- Inside a wafer chuck, one small air cylinder raises three pins together to lift the wafer off. This part joins the pins to the cylinder's rod.
- Datum: the rod's axis, z 0 at the rod's end with the pins down.
- Rod: 8 mm across, tapped M4 in its end, stroke 12 mm, about 100 N.
- Pins: three, 4 mm across, at radius 30 and 120° apart. Each has an M3 thread at its foot, 5.5 mm long with its neck, and a shoulder that must seat squarely.
- The plate above lies at z 21. Nothing may touch it at full stroke, screw heads included.
- Air hoses pass below z −2; sideways there is room to radius 45.
- Pins must be replaceable one by one.
- 20 a year, for clean room use.

Height decides this part. Of the 21 mm above the rod's end, the stroke takes 12. A 6 mm disc and the 2.2 mm head of a button screw leave 21 − 12 − 6 − 2.2 = 0.8 mm. The disc can't be thicker, and 6 mm just covers the 5.5 mm foot of the pins.

I use a plain round disc, 72 mm across, instead of three arms. It is turned from aluminium bar, with no outline to mill, and weighs only 24 cm³ × 2.7 = 65 g. It leaves 4.5 mm of metal outside each pin's thread.

- Three M3 holes at radius 30 are drilled in a jig and tapped, so a worn pin unscrews by itself.
- The flat top face seats the shoulders, which sets all three pins to one height.
- A 4.5 mm hole in the middle takes the M4 screw into the rod.

The rims are chamfered 0.5 mm. The aluminium stays bare.

CAD program (build123d, mm):

```python
"""Pin spider."""

import math
from typing import NamedTuple
from build123d import *

UP = (0, 0, 1)
CUT = Mode.SUBTRACT
CLEARANCE = {2.5: 2.9, 3: 3.4, 4: 4.5, 5: 5.5, 6: 6.6, 8: 9, 10: 11, 12: 13.5, 16: 17.5}
CAP_HEAD = {2.5: (4.5, 2), 3: (5.5, 2.5), 4: (7, 3), 5: (8.5, 4), 6: (10, 5), 8: (13, 6), 10: (16, 8), 12: (18, 10), 16: (24, 14)}  # across, key
CAP = "ISO4762"
BUTTON = "ISO7380"


def polar(radius, angle):
    return radius * math.cos(math.radians(angle)), radius * math.sin(math.radians(angle))


def ring(radius, count, z, start=0):
    return [(*polar(radius, start + 360 * k / count), z) for k in range(count)]


def seat(at, out, along=None):
    """A place whose z axis points out of a face."""
    return Location(Plane(origin=at, x_dir=along, z_dir=out))


class Screws(NamedTuple):
    """Like screws of one joint. grip is what they pass before the thread; seats are where their heads bear."""
    m: float
    length: float
    grip: float
    seats: list
    kind: str

    @property
    def size(self):
        return f"{self.kind} M{self.m}x{self.length}"

    def on(self, *places):
        return self._replace(seats=[place * at for place in places for at in self.seats])

    def also(self, out, points):
        return self._replace(seats=self.seats + [seat(p, out) for p in points])


def screws(m, length, grip, out, points, kind=CAP):
    return Screws(m, length, grip, [seat(p, out) for p in points], kind)


BASE_TOP = 470
GUIDE_H = 45
PAD_Z = BASE_TOP + 4
Y_RAIL_Z = PAD_Z + 21
SADDLE_Z = Y_RAIL_Z + GUIDE_H
SADDLE_TOP = SADDLE_Z + 49
X_RAIL_Z = SADDLE_TOP + 21
CARRIAGE_Z = X_RAIL_Z + GUIDE_H
CARRIAGE_TOP = CARRIAGE_Z + 40
RAM_H = 130
RAM_Z = CARRIAGE_TOP + 7
RAM_TOP = RAM_Z + RAM_H
THETA_Z = RAM_TOP + 22
CELL_Z = THETA_Z + 19.5
SPIDER_Z = CELL_Z + 4
PIN_R = 30
SPIDER_SCREW = screws(4, 12, 6, UP, [(0, 0, SPIDER_Z + 6)], BUTTON)


def datum(x, y, z):
    """A piece dimensioned in the machine's coordinates, with its own origin at this point."""
    return Locations((-x, -y, -z))


def outline(points):
    """A face inside the corners (u, v) or (u, v, radius)."""
    runs = []
    for before, here, after in zip(points[-1:] + points[:-1], points, points[1:] + points[:1]):
        corner, radius = Vector(here[:2]), here[2] if len(here) > 2 else 0
        a, b = (Vector(before[:2]) - corner).normalized(), (Vector(after[:2]) - corner).normalized()
        half = math.radians(a.get_angle(b)) / 2
        leg = radius / math.tan(half)
        runs.append([corner + a * leg, corner + (a + b).normalized() * (radius / math.sin(half) - radius), corner + b * leg] if radius else [corner])
    edges = []
    for run, following in zip(runs, runs[1:] + runs[:1]):
        if len(run) == 3:
            edges.append(Edge.make_three_point_arc(*run))
        if (run[-1] - following[0]).length > 1e-6:
            edges.append(Edge.make_line(run[-1], following[0]))
    return Face(Wire(edges))


def bosses(points, way, d, length, mode=Mode.ADD):
    add([Solid.make_cylinder(d / 2, length, Plane(origin=p, z_dir=way)) for p in points], mode=mode)


def holes(points, way, d, depth):
    bosses(points, way, d, depth, CUT)


def revolved(points, mode=Mode.ADD):
    """Turns an outline (r, z) about Z."""
    add(Solid.revolve(Plane.XZ * outline(points), 360, Axis.Z), mode=mode)


def along_screws(joint, d, start, end):
    add([at * Pos(0, 0, -end) * Solid.make_cylinder(d / 2, end - start) for at in joint.seats], mode=CUT)


def clear(*joints, sink=0):
    """Clearance holes, counterbored over the heads if sink is given."""
    for joint in joints:
        along_screws(joint, CLEARANCE[joint.m], 0, joint.grip)
        if sink:
            along_screws(joint, CAP_HEAD[joint.m][0] + 1, -sink, 0)


def chuck_disc(d, zs, pin_hole):
    revolved([(0, zs[0]), (d / 2 - 0.5, zs[0]), (d / 2, zs[0] + 0.5), (d / 2, zs[1] - 0.5), (d / 2 - 0.5, zs[1]), (0, zs[1])])
    holes(ring(PIN_R, 3, zs[0], 90), UP, pin_hole, zs[1] - zs[0])


with BuildPart() as p, datum(0, 0, SPIDER_Z):
    chuck_disc(2 * PIN_R + 12, (SPIDER_Z, SPIDER_Z + 6), 3)
    clear(SPIDER_SCREW)

result = p.part
```
